Where a drone's leg meets its landing skid, two 20 mm tubes cross at a right angle. Two of these pieces, one from each side, make the joint. The datum is the point where the tubes' axes meet: the skid runs through it, and the leg's square end starts 10 mm up. Both tubes have a 3.1 mm cross hole at right angles to the plane of the joint, the skid at the datum and the leg 21 mm up. A foam sleeve on the skid begins 19 mm to one side of the leg's axis and is 46 mm across. A hard landing brings 177 N up into each joint. The skid must neither turn nor slide, and tube tolerances must not leave it loose. Mud, rain and knocks are part of the job. With four joints on an aircraft, 8,000 pieces are needed a year.

Two equal halves need only one mould, and at 8,000 a year moulding is the natural choice. PA6-GF30 stands up to knocks and mud.

Each half is a shell round both tubes, 3 mm thick on the skid and 2.8 mm on the leg. It covers 36 mm of the skid, so it ends 1 mm before the foam, and reaches 52 mm up the leg, where it grips 42 mm of tube. The leg's end stands on the skid, so much of the landing load passes straight from tube to tube.

The halves stop 0.3 mm short of the middle plane. The 0.6 mm gap between them lets the screws squeeze even a slightly thin tube. Two M3 screws sit in ears beside the leg, 46 mm up. Two more M3 bolts pass through the tubes' cross holes and stop the skid from turning or sliding; flat pads give their heads and nuts a seat. All shapes draw at right angles to the middle plane, so the mould needs no slides.

CAD program (build123d, mm):

```python
"""Tee half. The skid runs along x and the leg along y; z = 0 is the middle of the gap to the other half."""

import math
from build123d import *

DRAFT = 1
CLEAR = {3: 3.4, 4: 4.5, 5: 5.5}
LEG_D = 20
TEE_D, TEE_HALF, TEE_H, TEE_GAP, TEE_BEAD = 26, 18, 52, 0.3, (3, 0.8)
TEE_EARS, TEE_EAR_R, TEE_EAR_H, TEE_BOLTS, TEE_SEAT = [(-17, 46), (17, 46)], 5, 4.5, (0, 21), 12.4
LEG_FROM = LEG_D / 2
UP, DOWN = (Align.CENTER, Align.CENTER, Align.MIN), (Align.CENTER, Align.CENTER, Align.MAX)


def tan(angle):
    return math.tan(math.radians(angle))


def inset(corners, by):
    """The corners of an anticlockwise outline with each side moved inward."""
    moved = []
    for before, here, after in zip(corners[-1:] + corners, corners, corners[1:] + corners[:1]):
        a, b = (Vector(here) - Vector(before)).normalized(), (Vector(after) - Vector(here)).normalized()
        shift = Vector(-a.Y - b.Y, a.X + b.X) * by / (1 + a.dot(b))
        moved.append((here[0] + shift.X, here[1] + shift.Y))
    return moved


def rounded(corners, radius, plane=Plane.XY):
    """A polygon with round corners."""
    with BuildSketch(plane) as outline:
        Polygon(*corners, align=None)
        fillet(outline.vertices(), radius)
    return outline.sketch


def tapered(corners, radius, levels):
    """A solid through the outline at each of the levels (height, inset)."""
    with BuildPart() as solid:
        loft([rounded(inset(corners, by), radius, Plane.XY.offset(z)) for z, by in levels], ruled=True)
    return solid.part


def turned(profile, axis=Axis.Z):
    """A solid of revolution: (radius, z) about Z, or (x, radius) about X."""
    with BuildPart() as solid:
        with BuildSketch(Plane.XZ):
            Polygon(*profile, align=None)
        revolve(axis=axis)
    return solid.part


r, (wide, proud) = TEE_D / 2, TEE_BEAD
end = [(TEE_HALF - wide - proud, r), (TEE_HALF - wide, r + proud), (TEE_HALF + 1, r + proud), (TEE_HALF + 1, 0)]
with BuildPart() as tee:
    add(turned([*end, *((-x, y) for x, y in reversed(end))], Axis.X))
    Cylinder(r - 0.2, TEE_H + 1, rotation=(-90, 0, 0), align=UP)
    add(tapered([(-TEE_HALF, -r - 2), (TEE_HALF, -r - 2), (TEE_HALF, TEE_H), (-TEE_HALF, TEE_H)], 1, [(TEE_GAP, 0), (r + 1, r * tan(DRAFT))]), mode=Mode.INTERSECT)
    with BuildSketch(Plane.XY.offset(TEE_GAP)):
        with Locations((0, TEE_EARS[0][1])):
            SlotCenterToCenter(2 * TEE_EARS[1][0], 2 * TEE_EAR_R)
    extrude(amount=TEE_EAR_H - TEE_GAP, taper=DRAFT)
    with Locations(*[(0, y, TEE_SEAT) for y in TEE_BOLTS]):
        Cone(4.5, 4.2, 3, align=DOWN)
        Cone(4.2, 4.4, 1, align=UP, mode=Mode.SUBTRACT)
    Cylinder(LEG_D / 2, 2 * TEE_H, rotation=(0, 90, 0), mode=Mode.SUBTRACT)
    with Locations((0, LEG_FROM / 2, 0)):
        Cylinder(LEG_D / 2, 2 * TEE_H, rotation=(-90, 0, 0), align=UP, mode=Mode.SUBTRACT)
    with Locations(*TEE_EARS, *[(0, y) for y in TEE_BOLTS]):
        Cylinder(CLEAR[3] / 2, 40, mode=Mode.SUBTRACT)

result = tee.part
```
